- Datum: the plane on which the part sits, on top of a small quadcopter's board stack (z = 0), at the stack's centre; nose toward -y.
- Job: hold a tilting camera and its guard over the nose.
- Screws: 2 mm thread-forming, from below, at (0, -18.0) and (±18.0, 0). Tips at z = 4.1. A fourth at the rear isn't available.
- Tilt axis: along x at y = -15, z = 12.5. M2 screws enter the camera from both sides.
- Camera: body 13 wide and 13.6 high, centred on the axis, its back 4 mm behind it. It tilts from 20 to 50 degrees upward: this part must stop it at 20, the lowest, and leave the rest free; the guard stops it at 50.
- Guard: its ears lie beside the camera and measure 15.6 over their outer faces. Its two feet come down at z = 11.6, from y = -12.3 to -7.9 and x = 7 to 8.8 on each side, and may not shift fore and aft.
- Ahead of y = -1, parts on the board below reach to z = -0.2; further back they reach to z = 2.
- Load: about 5 g at the axis in a 200 g stop, 10 N.
- 100 needed a year.

With three screws to stand on, the base is a triangle: two bars from the front post to the side posts and a cross bar behind, each 2 mm wide and 2.4 mm high. The bosses are 4.2 mm high, so the screw tips end just inside, and their 1.7 mm pilots let the screws form their own thread.

Two 1.4 mm cheeks stand 15.6 mm apart and take the 10 N fore and aft in their own plane. Sideways they would be weak, so a 2.1 mm strut runs from each to its side post.

Behind the axis each cheek drops to 11.6 mm. The guard's foot sits there between a step and a small finger, with 0.2 mm at each end. Two lugs meet the camera's lower rear edge at 20 degrees.

PETG filament suits 100 a year without a mould. It is printed on its base, with supports under the struts, and both cheeks are drilled in line.

The part in CadQuery (millimetres):

```python
"""Camera mount."""

import math
import cadquery as cq

STACK_PITCH = 25.5  # whoop board pattern, 25.5 x 25.5, M2
POST_OUT = STACK_PITCH / math.sqrt(2)
FRONT_POST, LEFT_POST, RIGHT_POST = (0, -POST_OUT), (POST_OUT, 0), (-POST_OUT, 0)
M2_CLEAR = 2.2
PRINT_PLAY, LEAD_IN = 0.2, 0.3
FRAME_Z = 27
BOSS_H = 3
SPACER_H = 4.5
RECORDER_T = 1
RECORDER_Z = FRAME_Z + BOSS_H + SPACER_H
RECORDER_TOP = RECORDER_Z + RECORDER_T
STACK_WASHER_H = 1.5
PILOT_D = 1.7
MOUNT_Z = RECORDER_TOP + STACK_WASHER_H
MOUNT_BOSS_D, MOUNT_BOSS_H, BAR_W, BAR_H, REAR_BAR_Y = 4.4, 4.2, 2, 2.4, -2.4
MOUNT_POSTS = [FRONT_POST, LEFT_POST, RIGHT_POST]
CHEEK_IN, CHEEK_T, CHEEK_FRONT, CHEEK_STEP, CHEEK_REAR = 7.8, 1.4, -18.6, -12.5, -4.8
CHEEK_H, CHEEK_REAR_H, FINGER_H, STRUT_D, STRUT_Y = 14.8, 11.6, 1, 2.1, -7.6
LUG_IN, LUG_T, LUG_H = 3, 3, 6.8
TILT_Y, TILT_Z = -15, 49.5
TILT_LOW = 20
CASE_H = 13.6
CASE_BACK = 4
HOOP_FRONT = CHEEK_STEP + PRINT_PLAY - TILT_Y
HOOP_W = 4.4


def tilted(ahead, up, angle):
    """A point of the camera, as (y, z) from the tilt axis, with the camera raised by angle."""
    a = math.radians(angle)
    return -ahead * math.cos(a) + up * math.sin(a), ahead * math.sin(a) + up * math.cos(a)


# Base: a bar from the front post to each side post, and a cross bar
mount = (
    cq.Workplane("XY")
    .moveTo(0, REAR_BAR_Y)
    .rect(2 * (POST_OUT + REAR_BAR_Y), BAR_W)
    .extrude(BAR_H)
)
for post, angle in ((LEFT_POST, 45), (RIGHT_POST, -45)):
    middle = ((post[0] + FRONT_POST[0]) / 2, (post[1] + FRONT_POST[1]) / 2, 0)
    bar = cq.Workplane("XY", origin=middle).slot2D(STACK_PITCH + BAR_W, BAR_W, angle).extrude(BAR_H)
    mount = mount.union(bar)
mount = mount.union(
    cq.Workplane("XY").pushPoints(MOUNT_POSTS).circle(MOUNT_BOSS_D / 2).extrude(MOUNT_BOSS_H)
)

# Cheeks, each braced to its side post; the hoop's foot drops between the step and the finger
finger, finger_top = TILT_Y + HOOP_FRONT + HOOP_W + PRINT_PLAY, CHEEK_REAR_H + FINGER_H
cheek = (
    cq.Workplane("YZ")
    .workplane(offset=CHEEK_IN)
    .polyline([
        (CHEEK_FRONT, 0), (REAR_BAR_Y, 0), (REAR_BAR_Y, BAR_H), (CHEEK_REAR, BAR_H), (CHEEK_REAR, finger_top),
        (finger, finger_top), (finger, CHEEK_REAR_H), (CHEEK_STEP, CHEEK_REAR_H), (CHEEK_STEP, CHEEK_H),
        (CHEEK_FRONT, CHEEK_H),
    ])
    .close()
    .extrude(CHEEK_T)
    .edges("|X").edges("<Y and <Z").chamfer(1.5)
    .edges("|X").edges(">>Z or >>Z[-2]").fillet(0.8)
    .faces("<X").edges(">Z").chamfer(LEAD_IN)
)
head = cq.Vector(CHEEK_IN + CHEEK_T / 2, STRUT_Y, CHEEK_REAR_H - STRUT_D / 2 - 0.2)
foot = cq.Vector(POST_OUT - BAR_W / 2, -BAR_W / 4, MOUNT_BOSS_H - STRUT_D / 2 - 0.15)
strut = (
    cq.Workplane(cq.Plane(origin=head, normal=foot - head))
    .circle(STRUT_D / 2)
    .extrude((foot - head).Length)
    .cut(cq.Workplane("YZ").rect(2 * STACK_PITCH, 2 * STACK_PITCH).extrude(CHEEK_IN))
)

# Lug that stops the camera's lower edge at its lowest tilt
y, z = tilted(-CASE_BACK, -CASE_H / 2, TILT_LOW)
y, z = TILT_Y + y, TILT_Z - MOUNT_Z + z
lip = y + (LUG_H - z) * math.tan(math.radians(TILT_LOW))
lug = (
    cq.Workplane("YZ")
    .workplane(offset=CHEEK_IN)
    .polyline([(y, 0), (y + LUG_T, 0), (y + LUG_T, LUG_H), (lip, LUG_H), (y, z)])
    .close()
    .extrude(LUG_IN - CHEEK_IN)
)
cheek = cheek.union(strut).union(lug)
mount = mount.union(cheek).union(cheek.mirror("YZ"))

tilt_hole = (
    cq.Workplane("YZ")
    .moveTo(TILT_Y, TILT_Z - MOUNT_Z)
    .circle(M2_CLEAR / 2)
    .extrude(CHEEK_IN + CHEEK_T, both=True)
)
mount = mount.cut(tilt_hole)

# Pilot holes, countersunk from below; the YX plane faces down
mount = (
    mount.copyWorkplane(cq.Workplane("YX"))
    .pushPoints([(py, px) for px, py in MOUNT_POSTS])
    .cskHole(PILOT_D, PILOT_D + 2 * LEAD_IN, 90)
)

result = mount
```
